- Closes a vent port in the side of a high-vacuum pump. After a stop the user opens it by hand to let air back in.
- Filling a 5-litre chamber should take minutes, not seconds, so that the pump's thin blades aren't hit by a rush of air.
- Port, measured from the outer face: G1/8 thread to 8.5 deep, behind a counterbore 13.5 across and 1.5 deep.
- Seal: O-ring 9 x 2 in that counterbore.
- Bare metal only on the vacuum side; it must stand washing and 80 °C.
- No tools. 1,500 a year.

A screw that seals under its head can also be the valve. Closed, the 18 mm head lands on the port's face and squeezes the 2 mm cord into 1.5, which is 25 %. One turn lifts it 0.9, and the O-ring is free after 0.5.

Air then reaches the relief under the head, 8.2 across, and goes through a 0.5 cross hole into a 2 mm bore along the stub. The small hole sets the rate: 0.2 mm² × 0.2 l/s per mm² is about 0.04 l/s, so through it alone 5 litres take at least two minutes. A little more creeps along the thread.

The stub is 8 long and stays inside the port. The head is 10 high, enough for finger and thumb. Its rim has a straight knurl of 0.8 pitch, 0.3 deep and 18 across when finished, as damp fingers could slip on a smooth one while the squeezed O-ring drags on the head. The model leaves out the thread, which must be on the drawing.

It is turned from 304 stainless, which needs no coating in vacuum, and then washed. The bore is open at the inner end, so it traps no gas.

The model, in CadQuery:

```python
"""Vent screw."""

import cadquery as cq

G_EIGHTH = 9.73
VENT_STUB = 8
VENT_BORE = 2
VENT_JET = 0.5
VENT_OUTSIDE, VENT_RELIEF = [(4.1, -VENT_STUB), (G_EIGHTH / 2, 0.8 - VENT_STUB), (G_EIGHTH / 2, 0), (9, 0), (9, 9.5), (8.5, 10)], (4.1, -2, 0)
VENT_JET_AT = VENT_RELIEF[0], 0, -1
KNURLS, KNURL_DEPTH = 71, 0.3  # grooves round the rim, at 0.8 pitch

screw = (
    cq.Workplane("XZ")
    .polyline([(0, -VENT_STUB), *VENT_OUTSIDE, (0, VENT_OUTSIDE[-1][1])])
    .close()
    .revolve(360, (0, 0, 0), (0, 1, 0))
)

root, z0, z1 = VENT_RELIEF
groove = cq.Workplane("XY", origin=(0, 0, z0)).circle(root + 30).circle(root).extrude(z1 - z0)
bore = cq.Workplane("XY", origin=(0, 0, -VENT_STUB)).circle(VENT_BORE / 2).extrude(VENT_STUB)
jet = cq.Workplane("YZ", origin=VENT_JET_AT).circle(VENT_JET / 2).extrude(-VENT_JET_AT[0])
knurl = cq.Workplane("XY").polarArray(VENT_OUTSIDE[3][0], 180 / KNURLS, 360, KNURLS).polygon(4, 2 * KNURL_DEPTH).extrude(VENT_OUTSIDE[-1][1])

result = screw.cut(groove).cut(bore).cut(jet).cut(knurl)
```
